The phone leans on this plate, which also closes the holder of a handheld gimbal over its moving parts. Datum: the joint with the holder's body, z toward the phone, y along the jaws' travel.

- The body is 31 x 63 with 4 mm corners, and has 1.35 mm holes at (±12.8, ±26.5) for 1.7 mm screws with heads 3.2 x 1.4.
- Two sheet jaws slide just under the joint, with their tops at z -0.2.
- A rocker at the centre rises to z 1.2 and sweeps a radius of 12.6; its tip may carry a 0.5 mm moulding mark.
- Springs 4.5 in diameter lie along x = 0 out to y ±30 and rise to z 1.3.
- Two soft pads, 22 x 9 x 1, are centred at y ±18. The phone's back must be no further out than z 4, and may touch nothing hard.
- The jaws press the phone back with up to about 10 N at each pad.
- 300,000 a year.

I make the plate 2.4 mm thick, so that with the pads the phone's back is at z 3.4. It is moulded in glass-filled nylon, which stays stiff at this thickness and has all its features in the direction of pull.

The inner face has a round recess 26.8 mm across and a channel 4.9 mm wide, both 1.45 deep. The rocker gets 0.25 mm above it and 0.8 at its tips, enough for the moulding mark; the springs get 0.15. That leaves 0.95 mm of plate in the middle. The pads begin 13.5 mm from the centre, just outside the round recess, so they press mostly on the full thickness.

The screw heads sink 1.5 mm into the front and stay clear of the phone, with 0.9 mm of nylon under them.

The model, in CadQuery:

```python
"""Clamp plate. The joint with the holder's body, the brief's z 0, is at z 6.2 here."""

import cadquery as cq

DRAFT = 1
WALL = 1.5
CLEAR = 1.9
HEAD_ROOM = 3.5
CLAMP_W = 31
CLAMP_L = 63
CLAMP_SPLIT = 6.2
CLAMP_T = 8.6
JAW_SPRING_D = 4.5
ROCKER_R = 10.5
ROCKER_W = 4.2
CLAMP_SCREWS = [(x, y) for x in (-12.8, 12.8) for y in (-26.5, 26.5)]
SPRING_SEAT = CLAMP_L / 2 - WALL

split = cq.Workplane("XY", origin=(0, 0, CLAMP_SPLIT))
top = cq.Workplane("XY", origin=(0, 0, CLAMP_T))
outline = cq.Sketch().rect(CLAMP_W, CLAMP_L).vertices().fillet(4)

plate = split.placeSketch(outline).extrude(CLAMP_T - CLAMP_SPLIT, taper=DRAFT)
plate = (
    plate.copyWorkplane(split)
    .rect(JAW_SPRING_D + 0.4, 2 * SPRING_SEAT)
    .cutBlind(1.45, taper=DRAFT)
)
plate = (
    plate.copyWorkplane(split)
    .circle((2 * ROCKER_R + ROCKER_W + 1.6) / 2)  # also clears the gate mark on the rocker's tip
    .cutBlind(1.45, taper=DRAFT)
)
plate = (
    plate.copyWorkplane(top)
    .pushPoints(CLAMP_SCREWS)
    .circle(HEAD_ROOM / 2)
    .cutBlind(-1.5, taper=DRAFT)
)
plate = (
    plate.copyWorkplane(split)
    .pushPoints(CLAMP_SCREWS)
    .circle(CLEAR / 2)
    .cutBlind(2)
)

result = plate
```
